- Joins the front ends of two steel rails in a robot's frame, and holds the plate that the lid's latch catches under.
- Datum: plane of the rails' front ends, x 0, forward positive; centreline y 0; latch plate's screws at z 0 (mm).
- Rails: webs 1.5 thick at y ±114 to ±115.5, z -10 to 9; welded.
- Latch plate: 54 wide, 6 thick, against the rear face; top at z 12; M4 screws at y ±18.
- Axle clamp nuts: M6, far below, at x -13 and 15, y ±103 and ±127. A socket must come down to them from above.
- Lid's underside at z 19.
- Load: 40 N upward from the latch.
- Dry to damp interior; one per robot, 100 a year.

Between the rail webs the span is 228 mm, so 40 N in the middle gives 2.3 N m. An upright web 24 high and 1.5 thick has a modulus of 144 mm³ and sees about 16 MPa. Folded S355 sheet is ample and welds to the rails.

A 10 mm flange along the top stiffens the web against being pushed forward when the lid slams. It points away from the latch plate, which needs the flat rear face.

The flange stops at y ±92, and the web's top 5 mm goes with it. Beyond that only the thin web stands between the rows of clamp nuts, so a socket passes on either side.

The tie is 235 long and runs 2 mm past each rail's web, which leaves a corner for the weld. Two 5.4 mm holes take clinch nuts, so the latch plate can be fitted from behind with one tool.

The part in OpenSCAD (millimetres):

```openscad
// Frame tie, drawn upside down: x runs across the robot, y to the rear from the rear face, and z down from the top edge, which is the brief's z 12.

$fn = 96;

KEEPER_BRIDGE = 6;
KEEPER_SCREW_Y = 18;
KEEPER_SCREW_DROP = 6;
SHEET = 1.5;
RELIEF_H = 5;
// each rail: inner face of its web from the centreline, width of its flange, and full height, which the tie shares; at the rail's ends the top 5 is cut away, which leaves the brief's z -10 to 9
RAIL_Y = 114;
RAIL_W = 14;
RAIL_H = 24;
TIE_W = 10;
TIE_FLANGE_Y = 92;
CLINCH_HOLE_4 = 5.4;
BOTH = [1, -1];
eps = 0.01;

function arc(centre, r, from, to, steps = $fn / 4) =
    [for (i = [0:steps])
        let (a = from + (to - from) * i / steps)
        centre + r * [cos(a), sin(a)]];

module bent(width, height, thickness) {
    centre = [-2 * thickness, 2 * thickness];
    polygon(concat(
        [[-width, 0]],
        arc(centre, 2 * thickness, -90, 0),
        [[0, height], [-thickness, height]],
        arc(centre, thickness, 0, -90),
        [[-width, thickness]]
    ));
}

// An angle of the frame's top. Its flange stops short, which lets a socket down to the clamp nuts.
module top_angle(width, height, start, end, flange) {
    difference() {
        translate([start, 0, 0])
            rotate([90, 0, 90])
                linear_extrude(end - start)
                    bent(width, height, SHEET);
        for (s = BOTH)
            translate([s * 1.5 * flange - flange / 2, -RAIL_W, -eps])
                cube([flange, 2 * RAIL_W, RELIEF_H + eps]);
    }
}

reach = RAIL_Y + SHEET + 2;

difference() {
    top_angle(TIE_W, RAIL_H, -reach, reach, TIE_FLANGE_Y);  // upside down
    for (s = BOTH)
        translate([s * KEEPER_SCREW_Y, eps, KEEPER_BRIDGE + KEEPER_SCREW_DROP])
            rotate([90, 0, 0])
                cylinder(h = SHEET + 2 * eps, d = CLINCH_HOLE_4);
}
```
